Design the shaft that carries and turns a track's rear wheel on a 155 kg robot. All positions are measured outward from the mouth of the gearbox's hollow output.

| Neighbour | Position, mm |
|---|---|
| Gearbox bore, 25 mm, keyway for an 8 × 7 key | 53 deep, inward |
| Roller bearing NJ205, 25 × 52 × 15 | 1 to 16 |
| Second NJ205 | 36 to 51 |
| Sleeve, bore 25.04 mm, under the lip seal | 51 to 77 |
| Wheel hub, bore 25 mm, keyway for an 8 × 7 key | 77 to 136 |
| Cap with a 9 mm hole, on the hub's outer face | from 136 |

The cap must clamp the hub, the sleeve and the second bearing's inner ring together. Torque is 110 N m rated and 200 N m at peak. With the robot balanced on a step, the belt pulls the wheel sideways with an estimated 5 kN at 104.5 mm. The shaft turns at up to 53 rpm. 100 are needed a year.

Bending decides the material. The 5 kN acts 61 mm outside the outer bearing's middle, which makes 305 N m, or 199 MPa in a 25 mm section. With 65 MPa of torsion at the peak torque, the combined stress is 229 MPa. 42CrMo4 bears that with a wide margin when quenched and tempered.

The shaft is turned against the centre, 187.5 mm long. A 31 mm collar fills the 20 mm between the bearings and gives both inner rings a shoulder. The bearing seats are 25.01 mm for a light press. The rest is 24.96 mm, so gearbox, sleeve and wheel slide on.

Two keyways, 8 mm wide and 50 mm long, lie in line, so they are milled in one clamping. The outer end stops 0.5 mm inside the hub's face and has an M8 thread 18 mm deep. The cap therefore pulls on the hub and never bottoms on the shaft.

The model, in CadQuery:

```python
"""Drive shaft. It lies along z, which points outward; the mouth of the gearbox's output is at z = 163."""

import cadquery as cq

PITCH = {2.5: 0.45, 3: 0.5, 4: 0.7, 5: 0.8, 6: 1, 8: 1.25, 10: 1, 16: 1.5}  # M10 and M16 are fine
BEARINGS = {6002: (15, 32, 9), "NJ205": (25, 52, 15), 6803: (17, 26, 5), 6907: (35, 55, 10), 6909: (45, 68, 12), "GE35": (35, 55, 25)}
KEYS = {8: (2, 2, 1.2), 25: (8, 7, 4), 32: (10, 8, 5), 35: (10, 8, 5)}  # DIN 6885 by shaft: width, height, depth in the shaft
SLIP = 0.04
LEAD_IN = 0.5
SHAFT_PRESS = 0.01
TRACK_Y, TRACK_W = 230, 75
CAP_T = 6
HULL_Y = 220
SIDE_T = 5
INSIDE_Y = HULL_Y - SIDE_T
DRIVE_Y = 160
DRIVE_D, DRIVE_STUB, DRIVE_BEARING_END = 25, 52, INSIDE_Y - 1


def tapped(body, m, depth, under=3):
    """A blind thread in the top face, with so many pitches of tap drill under it."""
    top = body.faces(">Z").workplane(origin=(0, 0, 0))
    drill = round(m - PITCH[m] + 0.01, 1)
    return top.hole(drill, depth + under * PITCH[m]).faces(">Z").workplane(origin=(0, 0, 0)).hole(m, depth)


def shaft_keyway(d, z, length):
    width, height, depth = KEYS[d]
    return cq.Workplane("XZ", origin=(0, d / 2 - depth, z)).slot2D(length, width, 90).extrude(-height)


DRIVE_BEARINGS, STUB_Y = (DRIVE_Y + 4, DRIVE_BEARING_END - BEARINGS["NJ205"][2]), DRIVE_Y + 3
DRIVE_KEYS = ((DRIVE_D, STUB_Y - DRIVE_STUB / 2, 50), (DRIVE_D, TRACK_Y + 39, 50))  # shaft, middle, length; 127 MPa on their flanks at the peak torque

inner, outer, end = DRIVE_BEARINGS[0] + BEARINGS["NJ205"][2], DRIVE_BEARINGS[1], TRACK_Y + TRACK_W - CAP_T - 0.5
seat, slip = DRIVE_D + SHAFT_PRESS, DRIVE_D - SLIP
corners = [  # diameter, z
    (0, STUB_Y - DRIVE_STUB), (slip, STUB_Y - DRIVE_STUB), (slip, STUB_Y), (seat, STUB_Y), (seat, inner), (31, inner), (31, outer), (seat, outer),
    (seat, DRIVE_BEARING_END + 1), (slip, DRIVE_BEARING_END + 1), (slip, end), (0, end),
]
shaft = (
    cq.Workplane("XZ")
    .polyline([(d / 2, z) for d, z in corners])
    .close()
    .revolve(360, (0, 0), (0, 1))
    .faces("<Z").edges().chamfer(LEAD_IN)
    .faces(">Z").edges().chamfer(1)
)
for key in DRIVE_KEYS:
    shaft = shaft.cut(shaft_keyway(*key))
shaft = tapped(shaft, 8, 18)

result = shaft
```
